An adjusting screw stands upright in the aluminium elbow of a monitor arm. A gas spring pushes it up or down as the arm moves. This part holds it down. 20,000 are needed each year.

Datum: the top face of the screw's collar, on the screw's axis.

- The collar is 10.5 mm across. Above it a 7 mm neck rises 5.3 mm and ends in a 4 mm hexagon socket, which the user must be able to reach from above.
- Upward push: up to 630 N, while the screw is turned by hand.
- The screw is fitted from above, through the same hole that this part then closes.
- Above 6.5 mm the elbow has an access hole 12.5 mm across.
- End play of the screw must be set to about 0.1 mm at assembly and stay so.

The end play has to be set, so the part is a threaded bush that is run down onto the collar, backed off by 0.1 mm and held with thread locker. The fine M12 × 1 thread makes that a tenth of a turn. It passes through the 12.5 mm access hole, and its tapped hole is still wide enough to let the 10.5 mm collar in first.

The bore is 7.1 mm and guides the neck. The collar bears on the ring between 7.1 and 10.5 mm, 47 mm², so 630 N gives 13 MPa. Brass C260 runs well against a steel collar at that pressure. The blank is headed, its thread rolled, and it is nickel plated.

The bush is 6.5 mm long. A slot 1.2 mm wide and 1.2 deep crosses its top for a screwdriver. The slot's floor is at 5.3 mm, level with the end of the neck, so the blade spans the bore without catching on the screw.

The part in OpenSCAD (millimetres):

```openscad
// Retainer.

$fn = 96;

NECK_D = 7;
RETAINER_D = 12;
RETAINER_BORE = NECK_D + 0.1;
RETAINER_L = 6.5;
RETAINER_SLOT = 1.2;

eps = 0.01;

module ring(bore, outside, height) {
    difference() {
        cylinder(d = outside, h = height);
        translate([0, 0, -eps])
            cylinder(d = bore, h = height + 2 * eps);
    }
}

module slot() {
    translate([0, 0, RETAINER_L])
        cube([2 * RETAINER_D, RETAINER_SLOT, 2 * RETAINER_SLOT], center = true);
}

module retainer() {
    difference() {
        ring(RETAINER_BORE, RETAINER_D, RETAINER_L);
        slot();
    }
}

retainer();
```
